Fixed magnetic pole of a valve solenoid, and the screwed joint between its pressure tube and the valve body. Sizes run from the body's face, outward positive.

- Body: M16 x 1 from -2.5 to -9.3; O-ring 14 x 1.8 mm in a 16.9 mm seat above it.
- A notched washer, 13.5 mm across, must stop at -7.8. Its notches reach in to radius 4.3 mm. A 6 mm spool stub passes through it to -3.8.
- A 4.02 mm push pin runs through the middle, with oil passing beside it.
- The armature, 17.9 mm across, starts at 23.3 and stops at 20.1 on a 0.1 mm shim. It must start against a 38 N spring.
- A sleeve joins on for good from 18.8. Its socket is 20.5 mm wide and 4 mm deep, and narrows to 19.5 mm over the last 2 mm.
- A coil with a 23.2 mm bore slides over the outside.
- Oil at 160 bar; tightened to 20 Nm; 20,000 a year.

It must carry flux, braze well and hold pressure. Unleaded mild steel does all three; it is turned from bar and zinc plated after brazing.

The flat face at 20 mm stops the armature through its shim. Round it stands a cup, 18.2 mm in bore and 2.8 mm deep. The armature starts 0.5 mm short of its rim and dips in, which raises the early pull. The rim's outside is a cone, which evens the pull out. I estimate 50 N at the start when warm and at 90% voltage; this is to be tested. The same rim is the braze lap, with 0.03 mm all round.

The nose ends at -7.8 as the washer's stop. Its 9.5 mm recess clears the stub and reaches past the bottoms of the notches, so oil gets by. A 5 mm bore leaves about 0.5 mm round the pin.

The outside is 23 mm. Flats 19 mm across lie under the coil and are free for a spanner until it goes on.

CAD program (build123d, mm):

```python
"""Pole piece. The armature dips into its cup. Warm and at 90% voltage it pulls about 50 N at the start and 93 N after 2.2 mm of its 3.2 mm travel, and holds with 105 N."""

from build123d import *

SEAT_DEPTH = 2.5
NOSE_D = 16
NOSE_L = 7.8
NOSE_RELIEF = 2
FLATS_AF = 19
TUBE_D = 23
LAP_D = 20.5
LAP_L = 4
BRAZE_GAP = 0.06
LAP_TIP_D, LAP_TIP_L = 19.5, 2  # the laps end in cones; the pole's evens out the pull
FLATS_AT, FLATS_L = 7, 8
POLE_L, POLE_BORE, POLE_RECESS_D, POLE_RECESS_L = 20, 5, 9.5, 5
CUP_BORE, CUP_L = 18.2, 2.8
SLEEVE_AT = POLE_L + CUP_L - LAP_L


def section(*points):
    """Half section of a round piece about z, from (diameter, z) corners."""
    with BuildSketch(Plane.XZ) as half:
        Polygon(*[(d / 2, z) for d, z in points], align=None)
    return half.sketch


def nose(length):
    """Corners of a threaded nose, from its tip to the neck for the O-ring."""
    return [(NOSE_D - 1.4, -length), (NOSE_D, 0.7 - length), (NOSE_D, -SEAT_DEPTH), (NOSE_D - NOSE_RELIEF, -SEAT_DEPTH), (NOSE_D - NOSE_RELIEF, 0)]


rim = POLE_L + CUP_L
with BuildPart() as pole:
    revolve(section((POLE_BORE, POLE_RECESS_L - NOSE_L), (POLE_RECESS_D, POLE_RECESS_L - NOSE_L), (POLE_RECESS_D, -NOSE_L), *nose(NOSE_L),
                    (TUBE_D, 0), (TUBE_D, SLEEVE_AT), (LAP_D - BRAZE_GAP, SLEEVE_AT), (LAP_D - BRAZE_GAP, rim - LAP_TIP_L),
                    (LAP_TIP_D - BRAZE_GAP, rim), (CUP_BORE, rim), (CUP_BORE, POLE_L), (POLE_BORE, POLE_L)), Axis.Z)
    with BuildSketch(Plane.XY.offset(FLATS_AT)):  # spanner flats
        with GridLocations(0, FLATS_AF + TUBE_D, 1, 2):
            Rectangle(TUBE_D, TUBE_D)
    extrude(amount=FLATS_L, mode=Mode.SUBTRACT)

result = pole.part
```
